- Holds a machine welding torch on a slide, together with a separate cap on the other side of the barrel.
- Datum: the torch's axis, vertical.
- Torch: round barrel, 36 mm across. Torch and fittings weigh 10 kg.
- Slide: a flat metal bar 80 mm wide and 20 mm thick, its face 40 mm from the axis. Two M6 x 35 screws come through it, 10 mm above and below the seat's mid-height.
- Cap: 39 mm thick, leaving a 2 mm gap at the parting plane. Two M6 x 60 screws come through it, 26 mm to either side of the axis.
- The arc is struck by high frequency, so the barrel must be insulated from the slide.
- Warm, close to the arc.
- Three a year.

The seat has to clamp, insulate and stand warmth, so it is a block of phenolic laminate: a metal one would lead the high frequency into the slide. At three a year it is sawn from sheet, and the half-round seat is milled.

The block is 70 mm wide, 40 mm high and 39 mm deep. It starts 1 mm from the torch's axis, which with the cap gives the 2 mm gap, so the screws grip the barrel before the halves meet.

The cap's screws reach 19 mm into their threads, about three diameters, because laminate threads are weaker than metal ones. At 26 mm from the axis they leave 5 mm of wall to the barrel.

The threads from the slide are 19 mm deep and stop 3 mm short of the barrel. The M6 x 35 screws use 15 mm of them, so their tips stay 7 mm from the torch and do not bridge the insulation.

The part in CadQuery (millimetres):

```python
"""Torch seat."""

import cadquery as cq


def both(half, about=0):
    return about - half, about + half


RUNNER_H = 40
SLIDE = (170, 48, 10)  # channel
TABLE_T = 15
TABLE_Z = SLIDE[2] + RUNNER_H
TABLE_TOP = TABLE_Z + TABLE_T
UPRIGHT_X = 80
RAM = (20, 80)
RAM_FACE = UPRIGHT_X - TABLE_TOP - RAM[0]
TORCH = (-45, 0, 2165)  # the nozzle's face
TORCH_D = 36
HOLDER_W, HOLDER_H, HOLDER_L, HOLDER_GAP = 70, 40, RAM_FACE - TORCH[0], 2
HOLDER_SCREWS = [(y, 0) for y in both(26)]
HOLDER_FEET = [(0, z) for z in both(10)]


def holder_half(side):
    length = HOLDER_L - HOLDER_GAP / 2
    middle = side * (HOLDER_L + HOLDER_GAP / 2) / 2
    torch = cq.Workplane("XY").circle(TORCH_D / 2).extrude(HOLDER_H, both=True)
    return (
        cq.Workplane("XY")
        .box(length, HOLDER_W, HOLDER_H)
        .translate((middle, 0, 0))
        .cut(torch)
    )


screws = cq.Workplane("YZ").pushPoints(HOLDER_SCREWS).circle(6 / 2).extrude(HOLDER_L + 1)
feet = (
    cq.Workplane("YZ", origin=(HOLDER_L, 0, 0))
    .pushPoints(HOLDER_FEET)
    .circle(6 / 2)
    .extrude(-19)
)

seat = holder_half(1).cut(screws).cut(feet)

result = seat
```
